Job: the pull rod of a spring balancer on a robot arm. It links an eye at the bottom to a piston inside the barrel.

Measured from the eye's pin: the eye's end face is at 110 mm, with an M24x2 hole 42 mm deep behind it and a 12 mm lock nut on it. The piston has a seat for the rod's shoulder at 850 mm, then 4 mm of relief, 36 mm of M24x2 thread and another 12 mm lock nut. Between them the rod runs through a 32 mm bronze bush and a 32 mm wiper. At the shortest stroke the wiper's lip is 170 mm from the pin, and it moves away from there by 240 mm.

The pull varies between 7.4 and 17 kN with every sack, so think of fatigue. Dust settles on the exposed length. It must be possible to hold the rod while the nuts are tightened. Annual need: 200.

Fatigue decides at the threads, wear on the shank. 42CrMo4, quenched and tempered, serves both. The rod is turned, its threads are rolled, and the shank is ground and hard-chromed so that dust doesn't score it.

An M24x2 thread has a stress area of about 384 mm², so 17 kN gives 44 MPa and 7.4 kN gives 19 MPa. That is a small swing for this steel.

The rod enters the eye by 36 mm, so it starts at 74 mm from the pin. Its threaded end is 54 mm long, enough for socket and lock nut. The shank runs to the piston's seat at 850 mm, and another 54 mm end follows. The total is 830 mm. The shank finishes just under 32 mm, chrome included.

Two flats, 27 mm across and 20 mm long, take a spanner. They end 158 mm from the pin, so they stay 12 mm short of the wiper and never cut its lip.

The part in CadQuery (millimetres):

```python
"""Balancer rod. Of quenched and tempered bar, with rolled threads; ground and hard-chromed.
z = 0 at its end in the eye, 74 from the eye's pin; the piston is toward +z. The shank is drawn at 31.90, before its chrome of 0.03 a side."""

import cadquery as cq

LEAD_IN = 1
PLAY = 0.04
CHROME = 0.03
BAL_ROD_D, BAL_ROD_L, BAL_FLATS = 32, 830, (27, 20, 74)      # spanner flats: across, length, and their middle from the rod's end in the eye
BAL_THREAD = 24
BAL_THREAD_L = 54

across, length, z = BAL_FLATS

threads = (
    cq.Workplane("XY")
    .circle(BAL_THREAD / 2)
    .extrude(BAL_ROD_L)
    .faces("<Z or >Z")
    .edges()
    .chamfer(1.5)
)
shank = (
    cq.Workplane("XY", origin=(0, 0, BAL_THREAD_L))
    .circle(BAL_ROD_D / 2 - PLAY / 2 - CHROME)
    .extrude(BAL_ROD_L - 2 * BAL_THREAD_L)
    .faces("<Z or >Z")
    .edges()
    .chamfer(LEAD_IN / 2)
)
flats = (
    cq.Workplane("XY", origin=(0, 0, z))
    .pushPoints([((across + BAL_ROD_D) / 2, 0), (-(across + BAL_ROD_D) / 2, 0)])
    .box(BAL_ROD_D, BAL_ROD_D, length)
)

result = shank.union(threads).cut(flats)
```
